Two push buttons on top of a floor-cleaning robot work switches on a board below the deck. Measure sideways from the midpoint between the buttons, and heights from the deck's underside.

- Deck and top panel together are 5 mm thick, with two holes 13.6 mm across at ±10 mm.
- The board's face is 7.4 mm below the datum; its switches need 5.4 mm above that face, play included.
- Two deck bosses at ±23 mm, 5.2 mm thick and tapering to 5.05, carry the board's screws.
- A finger must find the buttons by touch and work them with a few newtons.
- Dust and splashes must not fall through the holes.
- Needed: 20,000 a year.

One soft sheet can be both buttons and the seal, so this is a single silicone pressing. Its web, 56 × 18 × 1.2 mm, lies under the deck and covers both holes.

The buttons are 13 mm across, which leaves 0.3 mm all round, and stand 0.3 mm above the panel. They are hollow, with a 3.6 mm plunger in the middle that ends 5.4 mm above the board, just over the switch. The web bends to let them move.

Sleeves at ±23 mm slip tightly over the deck's bosses and fill the 7.4 mm down to the board. Once screwed on, the board traps the keypad, and it needs no fastening of its own.

The model, in OpenSCAD:

```openscad
/* Keypad. Start and home keys on one soft web. z counts up from the floor; the deck's underside is at z = 75. */

$fn = 96;

DRAFT = 0.6;
SMALL_BOSS = 5;
SIDES = [1, -1];  // right, left
TOP = 80;
DECK_Z = 75;
BOARD_T = 1.6;
KEY_X = 10;
KEY_D = 13;
KEY_BOARD_Z = 66;
KEY_SCREW_X = 23;
eps = 0.01;

module both(x) {
    for (s = SIDES) translate([s * x, 0, 0]) children();
}

module rect(width, depth, radius) {
    offset(r = radius) offset(delta = -radius) square([width, depth], center = true);
}

// A disc extruded from one height to another; it narrows toward the end by the draft.
// It reaches back past its start by eps, on the same taper.
module disc(diameter, start, end) {
    length = abs(end - start);
    translate([0, 0, start])
        rotate([end < start ? 180 : 0, 0, 0])
            translate([0, 0, -eps])
                cylinder(
                    h = length + eps,
                    r1 = diameter / 2 + eps * tan(DRAFT),
                    r2 = diameter / 2 - length * tan(DRAFT)
                );
}

module keypad() {
    difference() {
        union() {
            translate([0, 0, DECK_Z - 1.2])
                linear_extrude(height = 1.2) rect(2 * (KEY_SCREW_X + 5), 18, 4);
            // sleeves that the board presses against the deck
            both(KEY_SCREW_X) disc(7.6, DECK_Z - 1.2, KEY_BOARD_Z + BOARD_T);
            both(KEY_X) disc(KEY_D, DECK_Z, TOP + 0.3);
        }
        both(KEY_SCREW_X) disc(SMALL_BOSS + 0.15, DECK_Z, KEY_BOARD_Z);
        both(KEY_X) disc(KEY_D - 3, DECK_Z - 1.2, TOP - 1.5);
    }
    both(KEY_X) disc(3.6, TOP - 1.5, KEY_BOARD_Z + BOARD_T + 5.4);
}

keypad();
```
